A gantry runs on a rail at the cabinet's left wall. This part covers rail and belt, and stops the gantry at both ends.

Datum: depth outward from the wall, y from the cabinet's front, z from the bench.
- Inside: a rail carriage and foot, z 92 to 124, 18 mm deep, travelling between y 137 and 430. The foot's belt clamp, z 121 to 131, sweeps y 126 to 391. Belt wheels, 16 mm diameter, at z 133, y 116 and 408; a screw head reaches 18.7 mm deep.
- A tongue on the foot, 36 mm long, z 108.5 to 111.5, passes outward and sweeps y 147 to 430. The opening for it should admit little fume.
- 3 mm rubber pads stop the carriage; 130 N.
- The moving upright leaves 24.5 mm of depth, and passes above z 157.
- Wall threads: M3 at y 126 and 437, z 99 and 145.
- Acid fumes; 200 a year.

A folded sheet cover would need added blocks for the stops and screws, so I mill the housing from 6061 bar. It is 379 mm long, 66 mm high and 23 mm deep, which leaves 1.5 mm to the upright and 2 mm under it.

The cavity is 20.5 mm deep behind a 2.5 mm outer wall. Solid metal remains at both ends: the pads stick to faces at y 134 and 433, so 130 N goes into the body and not into a thin wall. The four countersunk M3 screws pass through solid areas too. One of them stands in a lug that hangs from the top wall, above the belt.

The tongue's slot is 4 mm high and 287 mm long. That is 0.5 mm above and below the tongue and 2 mm at each end of travel. Its narrowness is the only seal. Inner corners of 3.2 mm suit a 6 mm cutter, and powder coating protects the outside.

CAD program (CadQuery, mm):

```python
"""Left housing. x is measured from the cabinet's middle: the wall's face lies at x = -395, and depth runs toward -x. y and z are as in the brief."""

import cadquery as cq

CLEAR = {3: 3.4, 4: 4.5, 5: 5.5}
COUNTERSINK = 2.24  # ISO 10642 head, in thread diameters
SLIDER_L = 46
SLIDER_W = 27
WIDTH = 790
WALL_X = WIDTH / 2
HOUSING_T, HOUSING_FRONT, HOUSING_REAR, HOUSING_Z, HOUSING_H, HOUSING_R, HOUSING_WALL, HOUSING_EDGE = 23, 103, 482, 89, 66, 8, 2.5, 2
HOUSING_X = WALL_X + HOUSING_T
HOUSING_SCREWS = [(y, z) for y in (126, 437) for z in (99, 145)]
GANTRY_Y, GANTRY_RANGE, PAD_T = 352, (-199, 48), 3
FOOT_Y = GANTRY_Y + 7  # the sliders' middle
TONGUE_Z = 110
TONGUE_L = 36
SLOT_H = 4
RAIL_Z = 106
PAD_Y = (FOOT_Y + GANTRY_RANGE[0] - SLIDER_L / 2 - PAD_T, FOOT_Y + GANTRY_RANGE[1] + SLIDER_L / 2 + PAD_T)


def make_left_housing():
    low, top, wall = HOUSING_Z, HOUSING_Z + HOUSING_H, HOUSING_WALL
    front, step, lug = HOUSING_FRONT + wall, RAIL_Z + SLIDER_W / 2 + 0.5, HOUSING_SCREWS[1]
    housing = (
        cq.Workplane("YZ", origin=(-WALL_X, 0, 0))
        .center((HOUSING_FRONT + HOUSING_REAR) / 2, low + HOUSING_H / 2)
        .rect(HOUSING_REAR - HOUSING_FRONT, HOUSING_H)
        .extrude(-HOUSING_T)
        .edges("|X").fillet(HOUSING_R)
        .faces("<X").edges().fillet(HOUSING_EDGE)
    )
    room = (  # for rail, foot and belt, round the four screws
        cq.Workplane("YZ", origin=(-WALL_X, 0, 0))
        .polyline([
            (front, step), (PAD_Y[0], step), (PAD_Y[0], low + wall), (PAD_Y[1], low + wall), (PAD_Y[1], top - wall),
            (lug[0] + 5, top - wall), (lug[0] + 5, lug[1] - 3.5), (lug[0] - 5, lug[1] - 3.5), (lug[0] - 5, top - wall), (front, top - wall),
        ])
        .close()
        .extrude(-(HOUSING_T - wall))
        .edges("|X").fillet(3.2)
    )
    start, end = (FOOT_Y + SLIDER_L / 2 + GANTRY_RANGE[0] - TONGUE_L - SLOT_H / 2, FOOT_Y + SLIDER_L / 2 + GANTRY_RANGE[1] + SLOT_H / 2)
    slot = (
        cq.Workplane("YZ", origin=(-HOUSING_X, 0, 0))
        .center((start + end) / 2, TONGUE_Z)
        .slot2D(end - start, SLOT_H)
        .extrude(wall)
    )
    return (
        housing.cut(room).cut(slot)
        .copyWorkplane(cq.Workplane("ZY", origin=(-HOUSING_X, 0, 0)))
        .pushPoints([(z, y) for y, z in HOUSING_SCREWS])
        .cskHole(CLEAR[3], COUNTERSINK * 3, 90)
    )


result = make_left_housing()
```
